- Job: the right-hand inner post in the rear wall of a small contest robot. It props the rear top rail and holds one side of the battery tray.
- Datum: heights from the level face of the low rail, on which it stands; sideways from the robot's centreline; forward from the post's rear face.
- Rails, 2 mm thick, lie against its rear face with M3 screws 83 mm from the centreline, at heights 10, 141 and 271 mm. No socket reaches behind the top one.
- The rear top rail's underside is at 279 mm.
- The tray's side, its outer face 89 mm from the centreline, lies against a fore-and-aft face of the post; M3 screws 8.5 mm forward, at heights 161 and 170 mm.
- A clear sheet fills the wall out to 75.5 mm from the centreline.
- Loads: 45 N down from the top rail; 4.5 N from the tray, 47 mm forward.
- Indoors, dry. One a year.

The post has to offer two faces at right angles, one to the rails behind it and one to the tray beside it. An angle does that without brackets, so I saw 279 mm of 15 x 15 x 2 mm 6063-T6 and drill it in a jig. It then fills the height between the low rail and the top rail, and the 45 N passes straight down: 45 / 56 mm² is under 1 MPa. The tray adds 4.5 x 47 = 212 N mm, about 2 MPa.

The rear leg runs inward from 91 to 76 mm, which leaves 0.5 mm to the clear sheet. Its two lower holes are 3.4 mm for M3. The top one is 4.2 mm, to take the shank of a self-clinching nut, because no socket reaches a loose nut there. The forward leg has the tray's two 3.4 mm holes.

The model, in CadQuery:

```python
"""Right upright, z up. The solid's origin is the post's outer rear corner at mid-length: 139.5 mm above the
low rail's level face and 91 mm right of the centreline. x runs forward, y towards the centreline.
The constants count heights from the table, 64 mm below that face, and x from the rails' rear face, 2 mm behind the post."""

import cadquery as cq

LEG, WALL = 15, 2  # the frame's angle
HEIGHT = 345
POST_REAR = WALL
RAIL_TOP = HEIGHT - WALL  # underside of the rear top rail
TOP_SCREW_Z = 335
UPRIGHT_Y, UPRIGHT_SCREW_Y = 91, 83
LOW_RAIL_Z = 62
LOW_SCREW_Z = 74
MID_SCREW_Z = 205
CLEARANCE = {2: 2.4, 3: 3.4, 4: 4.5, 6: 6.6, 8: 9, 10: 10.5}
CLINCH_SHANK = (4.2, 0.9)
TRAY_SCREW_X = 10.5
TRAY_SCREW_Z = (225, 234)


def middle(pair):
    return (pair[0] + pair[1]) / 2


def span(pair):
    return pair[1] - pair[0]


UPRIGHT_Z = (LOW_RAIL_Z + WALL, RAIL_TOP)
MID_Z = middle(UPRIGHT_Z)
SCREW_Y = UPRIGHT_Y - UPRIGHT_SCREW_Y  # from the post's outer face

post = (
    cq.Workplane("XY")
    .polyline([(0, 0), (LEG, 0), (LEG, WALL), (WALL, WALL), (WALL, LEG), (0, LEG)])
    .close()
    .extrude(span(UPRIGHT_Z) / 2, both=True)
)

# low and middle rail screws
post = (
    post.copyWorkplane(cq.Workplane("YZ"))
    .pushPoints([(SCREW_Y, z - MID_Z) for z in (LOW_SCREW_Z, MID_SCREW_Z)])
    .circle(CLEARANCE[3] / 2)
    .cutBlind(WALL)
)

# rear top rail: a clinch nut's hole has the size of its shank
post = (
    post.copyWorkplane(cq.Workplane("YZ"))
    .pushPoints([(SCREW_Y, TOP_SCREW_Z - MID_Z)])
    .circle(CLINCH_SHANK[0] / 2)
    .cutBlind(WALL)
)

# tray screws
post = (
    post.copyWorkplane(cq.Workplane("XZ"))
    .pushPoints([(TRAY_SCREW_X - POST_REAR, z - MID_Z) for z in TRAY_SCREW_Z])
    .circle(CLEARANCE[3] / 2)
    .cutBlind(-WALL)
)

result = post
```
